On the free end of a welding positioner, a bearing housing bolts to the side of a welded arm made of 300 mm square tube with 10 mm walls and 25 mm corner radii. The tube wall can't be machined flat or threaded deeply enough. Provide the seat between them.

Everything is centred on the bearing axis, which passes through a 140 mm hole in the wall. The housing has a 270 mm flange, a 137.9 mm pilot that reaches through the seat into the tube, and six M10 screws on a 220 mm circle that enter 16 mm. Its flange must sit 18 mm from the wall.

The work puts 2.5 kN on the bearing, 110 mm out from the wall. The axis has to be parallel to the face of the arm's mounting flange at the other end, although the arm moves when it is welded. 120 a year, painted with the arm.

A plain S235 disc welded to the tube gives the thickness that the wall lacks. It is laser cut from 20 mm plate with a rough bore, then welded on. Only after that is it faced to 18 mm, bored and tapped, with the arm set up from its mounting flange. Weld distortion is cut away, and the bearing axis comes out true.

The diameter is 270 mm, like the housing's flange. That is slightly wider than the 250 mm flat between the tube's corners, so the rim overhangs a little at two sides.

The bore is 138 mm with a lead-in chamfer, which leaves 0.1 mm for the pilot. Six M10 threads go right through; 18 mm of plate holds the 16 mm of screw. The tube wall lies behind them, so the 8.5 mm tapping drill goes on through it, which gives the tap room to run out. The load's moment is only 2,500 × 0.11 = 275 N m, so the screws are lightly worked.

CAD program (FreeCAD, mm):

```python
"""Tail pad."""

import FreeCAD as App
import Part
from FreeCAD import Vector
from math import cos, radians, sin


def polar(r, angle, centre=(0, 0)):
    return centre[0] + r * cos(radians(angle)), centre[1] + r * sin(radians(angle))


def circle(d, count, first=0, centre=(0, 0)):
    return [polar(d / 2, first + 360 * k / count, centre) for k in range(count)]


FACING = 2  # what is milled off a seat once its weldment is welded and stress-relieved
TAIL_D = 270
TAIL_PAD = 20 - FACING
TAIL_PILOT = 138
TAIL_SCREWS = circle(220, 6)


def drill(places, d, depth):
    """Holes that go down from the top face."""
    return [Part.makeCylinder(d / 2, depth, Vector(x, y, TAIL_PAD - depth)) for x, y in places]


def seat(places, d, depth, lead=0.5):
    """A fitting bore with a lead-in chamfer."""
    leads = [Part.makeCone(d / 2, d / 2 + lead, lead, Vector(x, y, TAIL_PAD - lead)) for x, y in places]
    return drill(places, d, depth) + leads


pad = Part.makeCylinder(TAIL_D / 2, TAIL_PAD)
for tool in seat([(0, 0)], TAIL_PILOT, TAIL_PAD) + drill(TAIL_SCREWS, 10, TAIL_PAD):
    pad = pad.cut(tool)

result = pad.removeSplitter()
Part.show(result)
```
